A crane's string leaves the trolley through a brass tube, 6 mm outside, that slides 10 mm along its own axis and is to be guided by this piece. The tube's axis is 7.5 mm in front of a steel plate, with M3 threads 9.5 mm to each side of it. Take as datum the level where a 7.5 mm collar on the tube must stop against the piece: the threads are 6.75 mm beyond it, and a disc on the tube comes down to 20.5 mm, where an 8 mm spring between disc and piece still needs 7 mm. A snagged claw can pull the tube's mouth sideways with 30 N, 33 mm beyond the datum. A switch stands 14 mm to one side of the axis and a terminal block 18.5 mm to the other; 3,000 pieces a year.

Two bearings far apart keep a short sliding tube from jamming. The spring leaves 20.5 − 7 = 13.5 mm, so the piece is a U of that height, with a 6.2 mm hole in each lug. The 0.2 mm of play over 13.5 mm lets the tube tilt less than 1°.

It is laser-cut from 1 mm stainless 430 and bent twice over a mandrel. Both holes are drilled in line afterwards, since holes cut flat would carry the bending error. One lug stops the collar and the other seats the spring.

With 30 N at the mouth, the outer lug takes 30 × 32.5 / 12.5 = 78 N. Each lug is 12 mm wide, so near the bend a pull along the plate gives 78 × 5.5 / 24 = 18 MPa. A pull away from the plate bends the 1 mm back. At the screws 27 − 2 × 3.4 = 20.2 mm of width is left, 6.25 mm from the outer lug, so that is 78 × 6.25 / (20.2 / 6) = 145 MPa. Stainless 430 yields at 205 MPa or more, so the back holds that pull. A pull along the plate is harder on it, since the 78 N acts 7 mm in front of the back's middle and twists its 12 mm wide neck between lug and screws: 3 × 78 × 7 / (12 × 1²) = 137 MPa in shear. The steel yields in shear at about 0.58 × 205 = 119 MPa, so a snag can leave the piece as drawn twisted. It must be made of 1.5 mm sheet, at the same 13.5 mm height. The outer lug then takes 30 × 32.25 / 12 = 81 N, and the twist gives 3 × 81 × 6.75 / (12 × 1.5²) = 61 MPa. The back widens to 27 mm for its two screws and stays 0.5 mm clear of the switch.

The part in FreeCAD (millimetres):

```python
"""Guide bracket."""

import FreeCAD as App
import Part
from FreeCAD import Vector

PLATE = 1.5
SHEET = 1.0
CLEAR_M3 = 3.4
MAIN_BACK = 1
MAIN_FACE = MAIN_BACK + PLATE
STRING_Y = 10
YOKE_H = 13.5
YOKE_W = 12
YOKE_REACH = 13.5
YOKE_BORE = 6.2
YOKE_SCREW_X = 9.5
YOKE_BASE = 27


def bend_edges(box, y):
    """The two edges along X of a centred box's face at this y."""
    return [e for e in box.Edges
            if abs(e.CenterOfMass.y - y) < 1e-4 and abs(e.CenterOfMass.x) < 1e-4]


# Bent strip: a rounded block with a rounded channel through it
outer = Part.makeBox(YOKE_W, YOKE_REACH, YOKE_H, Vector(-YOKE_W / 2, 0, 0))
outer = outer.makeFillet(2 * SHEET, bend_edges(outer, 0))
inner = Part.makeBox(YOKE_W + 2, YOKE_REACH, YOKE_H - 2 * SHEET,
                     Vector(-YOKE_W / 2 - 1, SHEET, SHEET))
inner = inner.makeFillet(SHEET, bend_edges(inner, SHEET))
bracket = outer.cut(inner)

# Round the free corners of both arms
tips = [e for e in bracket.Edges
        if abs(e.CenterOfMass.y - YOKE_REACH) < 1e-4
        and abs(abs(e.CenterOfMass.x) - YOKE_W / 2) < 1e-4]
bracket = bracket.makeFillet(3, tips)

# Base with its screw holes
base_h = YOKE_H - 5 * SHEET
base = Part.makeBox(YOKE_BASE, SHEET, base_h,
                    Vector(-YOKE_BASE / 2, 0, (YOKE_H - base_h) / 2))
base = base.makeFillet(2, [e for e in base.Edges if abs(e.CenterOfMass.y - SHEET / 2) < 1e-4])
for x in (-YOKE_SCREW_X, YOKE_SCREW_X):
    base = base.cut(Part.makeCylinder(CLEAR_M3 / 2, SHEET + 2,
                                      Vector(x, -1, YOKE_H / 2), Vector(0, 1, 0)))
bracket = bracket.fuse(base).removeSplitter()

# Bore through both arms
bore = Part.makeCylinder(YOKE_BORE / 2, YOKE_H + 2, Vector(0, STRING_Y - MAIN_FACE, -1))
result = bracket.cut(bore)
Part.show(result)
```
